A sheet steel box covers a robot's battery, and this part is its rear wall. Take heights from the deck, lengths from the inside of the box's closed end, and depths forward from a row of three M4 threads in the deck at 37.5, 237.5 and 437.5 mm. The door's inner face is at 473.5 mm. The box's 1.5 mm hood ends 236 mm up, its rear wall lying 18 to 19.5 mm forward. The battery's guides reach back to 20 mm forward, and a cabinet floor, fitted later, comes to 15 mm forward. A frame tube lies 22 mm behind the threads. Battery leads leave 19.5 mm along and 96 mm up, through a grommet for a 30 mm hole. The battery rests on its own shelf, so the wall sees only handling. One per robot, 50 a year.

There are just 5 mm between the battery's guides and the cabinet floor, so a single thin sheet is the answer. I use 1.5 mm DC01, the same as the hood. Its edge meets the hood's edge in one plane and the two weld into a smooth wall.

The foot has to reach the deck's threads, so the sheet has one bend and a 30 mm flange turned outward. The screws then stay reachable from above with the battery's shelf already in place. The flange ends 10 mm short of the frame tube. Three 4.5 mm holes give the M4 screws some play, because a welded box never comes out exact.

The lead hole is 30 mm for the grommet, which keeps the leads off the cut edge. The wall is laser cut, bent once, welded to hood and end plate, and coated with them.

The model, in CadQuery:

```python
"""Battery box back, drawn where it stands in the robot: the deck's top is z = 216, the inside of the closed end x = -216.5, the row of threads y = 148, and forward is -y."""

import cadquery as cq

CLEAR = {3: 3.4, 4: 4.5, 5: 5.5, 6: 6.6, 8: 9, 10: 11}
DECK_T = 6
DECK_Z = 210
PORT_D = 30
BOX_X = (-218, 260)
BOX_Y = (-48, 130)
BOX_TOP = 482
BOX_T = 1.5
DOOR_T = 3
BOX_PORT = (-197, 312)

DECK_TOP = DECK_Z + DECK_T
DOOR_X = BOX_X[1] - DOOR_T
BOX_SCREWS = [(sum(BOX_X) / 2 + x, BOX_Y[1] + 18) for x in (-200, 0, 200)]
BOX_SEAM = BOX_TOP - 30  # where hood and back are welded

y, t = BOX_Y[1], BOX_T

# the bent sheet's section in (y, z), inside radius t
back = (
    cq.Workplane("YZ", origin=(BOX_X[0] + t, 0, 0))
    .moveTo(y + 30, DECK_TOP)
    .lineTo(y + t, DECK_TOP)
    .tangentArcPoint((-2 * t, 2 * t))
    .lineTo(y - t, BOX_SEAM)
    .lineTo(y, BOX_SEAM)
    .lineTo(y, DECK_TOP + 2 * t)
    .tangentArcPoint((t, -t))
    .lineTo(y + 30, DECK_TOP + t)
    .close()
    .extrude(DOOR_X - BOX_X[0] - t)
)

port = cq.Workplane("XZ", origin=(BOX_PORT[0], y, BOX_PORT[1])).circle(PORT_D / 2).extrude(t)
screws = (
    cq.Workplane("XY", origin=(0, 0, DECK_TOP))
    .pushPoints(BOX_SCREWS)
    .circle(CLEAR[4] / 2)
    .extrude(t)
)

result = back.cut(port).cut(screws)
```
